- Seals the cast battery box to the flat top of a robot's base, inside a solvent-paint booth. The inside is held 15 mbar above the booth.
- Datum: centre of the box on the joint face.
- The box's rim is 66 × 208 mm outside, with 8 mm corners and a 6 mm wall. A bed 1.2 mm deep is milled into it, which leaves a 2 mm metal land round the edge. The land must close metal to metal.
- Four M5 screws stand at ±21, ±92 mm, in columns 14 mm across. Their clearance holes open to the booth at the top.
- Keep clear inside: a circuit board of 44 × 150 mm on the centre, and an earth lug 10 mm across at 0, −92.
- 0 to 45 °C; 300 a year.

The seal must resist solvent and let the metal faces close, so I take soft FKM sheet of 1.5 mm. FKM stands xylene and white spirit, but swells in the ketones and acetates of many thinners. The metal land and the screws' heads keep all but traces of these off it, and a new gasket goes in whenever the batteries are changed. In a bed of 1.2 mm it is squeezed by 0.3 mm, or 20 %. Water-jet cutting needs no tool, which suits 300 a year. A laser is ruled out: FKM that burns gives off hydrogen fluoride, which is poisonous and eats the machine.

The outline is 61.6 × 203.6 mm, 0.2 mm inside the bed all round, so the gasket drops in without buckling. The frame is 4.8 mm wide at the sides and its window is 52 × 197 mm, which clears the board by 4 mm at each side. With 4.8 mm at the ends too, the window would be 194 mm long and the earth lug would just reach its edge. Once squeezed, the rubber would spread some 0.7 mm further in and meet the lug. The longer window leaves 1.5 mm at the lug, or 0.9 mm once the rubber has spread, and a frame 3.3 mm wide at the two ends, all of it under the box's wall.

The screws need care. Air could creep under a column and leave through the clearance hole. Each corner therefore has a 16 mm round lug with a 5.5 mm hole, which puts about 5 mm of rubber round the screw. The lugs merge into the frame, so the gasket stays one piece and can't be fitted with a seal missing.

CAD program (FreeCAD, mm):

```python
"""Battery gasket, as cut. The brief's datum, the centre of the box on the joint face, lies at (-265, 0, 146) here, with z up into the box."""

import math
import FreeCAD as App
import Part
from FreeCAD import Vector

CENTRE = (0, 0)
GASKET_SHEET, GASKET = 1.5, 1.2  # soft FKM sheet, and the depth of its bed: 20 % squeeze when metal meets metal
LAND, GASKET_PLAY = 2, 0.2  # the metal that stands round a bed, and the gasket's room in it
CLEAR = {3: 3.4, 4: 4.5, 5: 5.5, 6: 6.6, 8: 9, 10: 11, 12: 13.5, 16: 18}


def corners(du, dv, centre=CENTRE):
    return [(centre[0] + a * du, centre[1] + b * dv) for a, b in ((1, 1), (-1, 1), (-1, -1), (1, -1))]


DUCT_H = 146
BOX_X0 = -298
BOX_X1 = -232
BOX_Y = 104
BOX_WALL = 6
BOX_R = 8.5

BOX_MID = (BOX_X0 + BOX_X1) / 2
BOX_SPOTS = corners(21, BOX_Y - 12, (BOX_MID, 0))
LUG_R = 16 / 2
EARTH_ROOM = 1.5  # each end of the window lies so much further out, clear of the earth lug

# A gasket as it is cut, which its two faces press into
z0 = DUCT_H - (GASKET_SHEET - GASKET) / 2

# Inside the land of a cover's rim, where its edge is out of the paint
inset = LAND + GASKET_PLAY
plate = Part.makeBox(BOX_X1 - BOX_X0 - 2 * inset, 2 * (BOX_Y - inset), GASKET_SHEET,
                     Vector(BOX_X0 + inset, -BOX_Y + inset, z0))
upright = [e for e in plate.Edges if e.BoundBox.ZLength > GASKET_SHEET / 2]
plate = plate.makeFillet(BOX_R - inset, upright)

# The window, with a round lug standing into it over each corner
half_u = (BOX_X1 - BOX_X0) / 2 - BOX_WALL - 1
half_v = BOX_Y - BOX_WALL - 1 + EARTH_ROOM
bends = []
for u, v in BOX_SPOTS:
    a = 1 if u > BOX_MID else -1
    b = 1 if v > 0 else -1
    du = half_u - abs(u - BOX_MID)
    dv = half_v - abs(v)
    at_side = Vector(BOX_MID + a * half_u, v - b * math.sqrt(LUG_R**2 - du**2), z0)
    at_end = Vector(u - a * math.sqrt(LUG_R**2 - dv**2), b * half_v, z0)
    middle = Vector(u - a * LUG_R * math.sqrt(0.5), v - b * LUG_R * math.sqrt(0.5), z0)
    bends.append((at_side, middle, at_end) if a == b else (at_end, middle, at_side))

edges = []
for bend, following in zip(bends, bends[1:] + bends[:1]):
    edges.append(Part.Arc(*bend).toShape())
    edges.append(Part.LineSegment(bend[2], following[0]).toShape())
window = Part.Face(Part.Wire(edges)).extrude(Vector(0, 0, GASKET_SHEET))
plate = plate.cut(window)

# Screw holes through the lugs
for u, v in BOX_SPOTS:
    plate = plate.cut(Part.makeCylinder(CLEAR[5] / 2, GASKET_SHEET + 2, Vector(u, v, z0 - 1)))

result = plate
Part.show(result)
```
